This shaft carries the whole upper body of a mobile robot and turns it. One a year.

Take the underside of the lower bearing as zero, up as positive. Two ball bearings, 25 x 37 x 7, sit at 0 to 7 and 54 to 61. A steering sprocket with a 25 mm bore and a 5 mm keyway occupies -23.4 to -9, hub upward; it must not climb the shaft. A fixed pilot below reaches up to -21.5. On top comes a 6 mm plate, its underside at 68, with a 30.2 mm hole and four countersunk M5 holes on a 48 mm circle.

The upper body weighs about 17 kg, and its arm adds a tilting moment of up to 30 N m. Steering torque peaks at 7.9 N m. Cables run up the axis, and a rubber sleeve 14.5 mm across has to grip inside the lower end. The shaft must not lift out of its bearings.

Tilting governs here, not torque. I turn the shaft from C45 in one piece with its flange, so no joint between the two has to carry the 30 N m, and grind the 25 mm journal for the bearings.

A 14 mm bore passes the cables and grips the rubber sleeve. At the upper bearing the hollow section sees 30 N m / 1,383 mm³ = 22 MPa. A 28.5 mm shoulder rests on that bearing's inner ring only. Above it, a 64 mm flange, 6 mm thick, has four M5 threads, and a 30 mm spigot centres the plate.

A circlip groove just under the lower bearing stops the shaft lifting; a second one, above the sprocket's hub, stops the sprocket climbing. The 5 mm keyseat is closed at both ends, so the key can't slide out as the shaft is lowered. The foot ends at -21.2, which clears the pilot by 0.3 mm.

CAD program (CadQuery, mm):

```python
"""Centre shaft. Here z counts up from its foot, so the underside of the lower bearing is at z = 21.2."""

import cadquery as cq

LEAD = 0.5
COLUMN_BEARING_BORE = 25  # 6805
BASE_CHAIN_TOOTH = 2.8
STEER_SPROCKET_LENGTH = 13  # on this shaft it goes without its set screw
STEER_KEY_WIDE, STEER_KEY_LONG, STEER_KEY_DEEP = 5, 10, 3
KEY_GRIP = 0.02
BASE_H = 305
PLATE_T = 8
TOP_PLATE_T = 6
CHASSIS_Z = 188
PILLAR_L = 35
CHASSIS_TOP = CHASSIS_Z + PLATE_T
LID_Z = CHASSIS_TOP + PILLAR_L
TOP_PLATE_Z = BASE_H - TOP_PLATE_T
STEER_CHAIN_Z = 209
HUB_L = 61
COLUMN_SHOULDER = 28.5
CENTRE_FLANGE = 64
CENTRE_PCD = 48
CENTRE_SPIGOT = 30
CENTRE_BORE = 14
CENTRE_GROOVE = 23.9
CENTRE_GROOVE_W = 1.3
SEAT_PILOT = 2
SEAT_PLAY = 0.1
SEAT_TOP = STEER_CHAIN_Z - BASE_CHAIN_TOOTH / 2 - SEAT_PLAY
CENTRE_FOOT = SEAT_TOP + SEAT_PILOT + 0.3  # lower end of the centre shaft
CENTRE_GROOVES = (STEER_CHAIN_Z + STEER_SPROCKET_LENGTH + SEAT_PLAY, LID_Z - CENTRE_GROOVE_W)  # over the sprocket and under the bearing

SCREW_HEIGHT = (BASE_CHAIN_TOOTH / 2 + STEER_SPROCKET_LENGTH) / 2
CENTRE_KEY_Z = STEER_CHAIN_Z + SCREW_HEIGHT - CENTRE_FOOT

journal, bore = COLUMN_BEARING_BORE / 2, CENTRE_BORE / 2
shoulder, top = LID_Z + HUB_L - CENTRE_FOOT, TOP_PLATE_Z - CENTRE_FOOT
grooves = [(radius, z - CENTRE_FOOT + up) for z in CENTRE_GROOVES for radius, up in ((journal, 0), (CENTRE_GROOVE / 2, 0), (CENTRE_GROOVE / 2, CENTRE_GROOVE_W), (journal, CENTRE_GROOVE_W))]

shaft = (
    cq.Workplane("XZ")
    .polyline([
        (bore, 0), (journal, 0), *grooves, (journal, shoulder),
        (COLUMN_SHOULDER / 2, shoulder), (COLUMN_SHOULDER / 2, shoulder + 1),
        (CENTRE_FLANGE / 2, shoulder + 1), (CENTRE_FLANGE / 2, top),
        (CENTRE_SPIGOT / 2, top), (CENTRE_SPIGOT / 2, top + TOP_PLATE_T - 1),
        (bore, top + TOP_PLATE_T - 1),
    ])
    .close()
    .revolve(360, (0, 0, 0), (0, 1, 0))
)

# Both ends, then the rims of the flange
shaft = shaft.faces("<Z or >Z").edges().chamfer(LEAD)
shaft = shaft.edges("%CIRCLE").edges(cq.selectors.RadiusNthSelector(-1)).chamfer(LEAD)

# Closed keyseat toward +x
keyseat = (
    cq.Workplane("YZ", origin=(journal - STEER_KEY_DEEP, 0, CENTRE_KEY_Z))
    .slot2D(STEER_KEY_LONG, STEER_KEY_WIDE - KEY_GRIP, 90)
    .extrude(STEER_KEY_WIDE)
)

screws = (
    cq.Workplane("XY", origin=(0, 0, shoulder))
    .polarArray(CENTRE_PCD / 2, 45, 360, 4)
    .circle(5 / 2)
    .extrude(top - shoulder + 1)
)

result = shaft.cut(keyseat).cut(screws)
```
